In a robot wrist, leads come up a hollow shaft on the joint's axis and end on a drive board. As the joint turns by up to 175° each way they twist, and that twist must not reach their plugs and lugs. Please design the part that stops it at the board; 240 a year.

The board is 1.6 mm thick. Its top is z = 0, the joint's axis x = y = 0. It has a Ø8 hole on the axis and two Ø2.4 holes at (6, 6) and (−6, −6). One wrist has three leads, two of Ø2.4 and one of Ø3.4; the other has only the Ø3.4 one. The same part should serve both. Sockets and terminals start about 20 mm from the axis, so keep it small. It lives in a closed, warm housing.

Leads of mixed number and size want a corner, not a round hole: whatever is pulled into a corner wedges tight. So the grip is an L-shaped saddle with legs of 4.8 mm, standing at one corner of a 6 x 6 mm window over the board's hole. A 2.5 mm cable tie draws the leads into it. Three leads nest there, the thick one in the corner, and a single one holds as well.

The saddle is 4 mm high with 1.5 mm walls. The tie's band lies on the 1.2 mm foot and so stays below the saddle's top.

Two Ø5 bosses, 6 mm high, stand over the board's small holes. Tapping screws of 2.2 x 6.5 come from below and bite 4.9 mm into their Ø1.8 bores.

At 240 a year a mould for so small a piece isn't worth its price. I print it in PA12 powder, which is tough enough for tie and screws and needs no supports.

The model, in CadQuery:

```python
"""Harness grip 6."""

import math
import cadquery as cq

grip, saddle, grip_screw = 6, (6, 4.8), 6
foot, wall, height, pilot = 1.2, 1.5, 4, 1.8

grip_screws = [(way * grip_screw, way * grip_screw) for way in (-1, 1)]


def on_saddle(u, v):
    """A place measured from the saddle's corner along its two legs."""
    return (u - saddle[0] / 2, saddle[0] / 2 - v)


leg, back = saddle[1], -wall
saddle_outline = [on_saddle(u, v) for u, v in ((0, 0), (leg, 0), (leg, back), (back, back), (back, leg), (0, leg))]

window, (boss, high) = saddle[0], (5, 6)

saddle_wall = (
    cq.Workplane("XY")
    .polyline(saddle_outline).close()
    .extrude(height)
    .edges("|Z and <X and >Y").fillet(2)
    .edges("|Z and ((>X and >Y) or (<X and <Y))").fillet(1)
)

slot = (
    cq.Workplane("XY")
    .slot2D(2 * math.hypot(grip_screw, grip_screw) + boss + 1, boss + 1, 45)
    .extrude(foot)
)

piece = (
    cq.Workplane("XY")
    .rect(grip + 4, grip + 4)
    .extrude(foot)
    .edges("|Z").fillet(2)
    .union(slot)
    .cut(cq.Workplane("XY").rect(window, window).extrude(foot))
    .union(saddle_wall)
    .union(cq.Workplane("XY").pushPoints(grip_screws).circle(boss / 2).extrude(high))
    .cut(cq.Workplane("XY").pushPoints(grip_screws).circle(pilot / 2).extrude(high))
)

result = piece
```
